A bench vacuum pump's housing is open at the left, bottom and left half of the top. This part closes it and comes off for service. Zero is the pump's axis at bench level; x runs right, y back, z up.
- Housing walls: inner faces at y = −40.3 and 80, right wall's at x = 45.3. Outer limits are x = −103.5, z = 3 and 117.5.
- M4 screw tabs at y = −33.5 and 73.2: two at x = −72.5 with tops at z = 116; four at x = −72.5 and 19.5 with undersides at z = 4.2.
- A 25.4 mm tube rises at x = −77.5, y = 0, with a 40 mm flange above the housing. It stays in place when the panel goes.
- Cooling fins start at x = −40. Between them and the tube lies a fixed plate, 50 mm wide, with its top at z = 110.5.
- The housing stands on this part: 225 N with loads, on four glued feet.
- No finger past the tube.
- The pump runs on 230 V, so the panel is earthed: a 6.3 mm spade tab is welded inside its side at y = −10, z = 45.

The tube decides how it comes off. Its flange blocks a lift, so the panel slides out to the left, and the lid has a slot open toward the right. The slot is 36 mm wide with a round end, which leaves 5.3 mm around the tube, too little for a finger. The open part beside the tube lies about 6 mm above the fixed plate, which stops a finger there.

One strip of 1.2 mm DC01, laser cut and bent twice, gives lid, side and base. The lid is 62.5 mm long and ends 1 mm before the fins; the base is 147.3 mm. With one short leg, the U can still be bent on a brake.

It is 119.3 mm wide, so it has 0.5 mm to each wall for paint and sliding. The base lies directly under the four lower tabs, so weight passes from them into the sheet and the feet. Six 5 mm holes give the M4 screws 0.5 mm of play all round. It is powder coated after the earth tab is welded on, with the tab masked bare.

CAD program (CadQuery, mm):

```python
"""Panel."""

import cadquery as cq

WASHER_T = 0.8
BUSH_FLOAT = 1.2
FAN_T = 32
EXHAUST_X = -77.5
FIN_W, FIN_FRONT, FIN_BACK = 80, -38, 44
FIN_L = FIN_BACK - FIN_FRONT
SLEEVE_L = FIN_L + 0.5
WIRE = 1.5
FAN_BACK = FIN_FRONT + SLEEVE_L + WASHER_T + FAN_T
SHEET, BEND_R = 1.2, 1.5
LEFT, RIGHT, BOTTOM, TOP = -103.5, 46.5, 3, 117.5
FRONT, BACK = FIN_FRONT - WASHER_T - WIRE - SHEET, FAN_BACK + WIRE + BUSH_FLOAT + SHEET
MID_Y = (FRONT + BACK) / 2
PANEL_GAP, PANEL_HOLE = 0.5, 5
PANEL_W = BACK - FRONT - 2 * (SHEET + PANEL_GAP)
LID_END, BASE_END, LID_SLOT_W = -FIN_W / 2 - 1, RIGHT - SHEET - BEND_R, 36
TAB_HOLE = 8
TAB_LEFT = -72.5
TAB_RIGHT = 19.5
SCREW_YS = (FRONT + TAB_HOLE, BACK - TAB_HOLE)


def channel(plane, width, leg, t, r, length):
    """Sheet bent to a U: its back lies on the plane's x axis, its legs rise along y."""
    outer, inner = width / 2, width / 2 - t
    return (
        cq.Workplane(plane)
        .moveTo(-outer, leg)
        .lineTo(-outer, r + t)
        .tangentArcPoint((-inner + r, 0), relative=False)
        .lineTo(inner - r, 0)
        .tangentArcPoint((outer, r + t), relative=False)
        .lineTo(outer, leg)
        .lineTo(inner, leg)
        .lineTo(inner, r + t)
        .tangentArcPoint((inner - r, t), relative=False)
        .lineTo(-inner + r, t)
        .tangentArcPoint((-inner, r + t), relative=False)
        .lineTo(-inner, leg)
        .close()
        .extrude(length)
    )


result = (
    channel(cq.Plane((LEFT, MID_Y - PANEL_W / 2, (TOP + BOTTOM) / 2), (0, 0, 1), (0, 1, 0)),
            TOP - BOTTOM, BASE_END - LEFT, SHEET, BEND_R, PANEL_W)
    .copyWorkplane(cq.Workplane("XY", origin=(0, 0, TOP)))
    .moveTo((LID_END + RIGHT) / 2, MID_Y)
    .rect(RIGHT - LID_END, PANEL_W)
    .cutBlind(-SHEET)
    .moveTo(EXHAUST_X / 2, 0)  # open to the right, so that the panel slides off the tube
    .slot2D(-EXHAUST_X + LID_SLOT_W, LID_SLOT_W)
    .cutBlind(-SHEET)
    .pushPoints([(TAB_LEFT, y) for y in SCREW_YS])
    .circle(PANEL_HOLE / 2)
    .cutBlind(-SHEET)
    .copyWorkplane(cq.Workplane("XY", origin=(0, 0, BOTTOM)))
    .pushPoints([(x, y) for x in (TAB_LEFT, TAB_RIGHT) for y in SCREW_YS])
    .circle(PANEL_HOLE / 2)
    .cutBlind(SHEET)
)
```
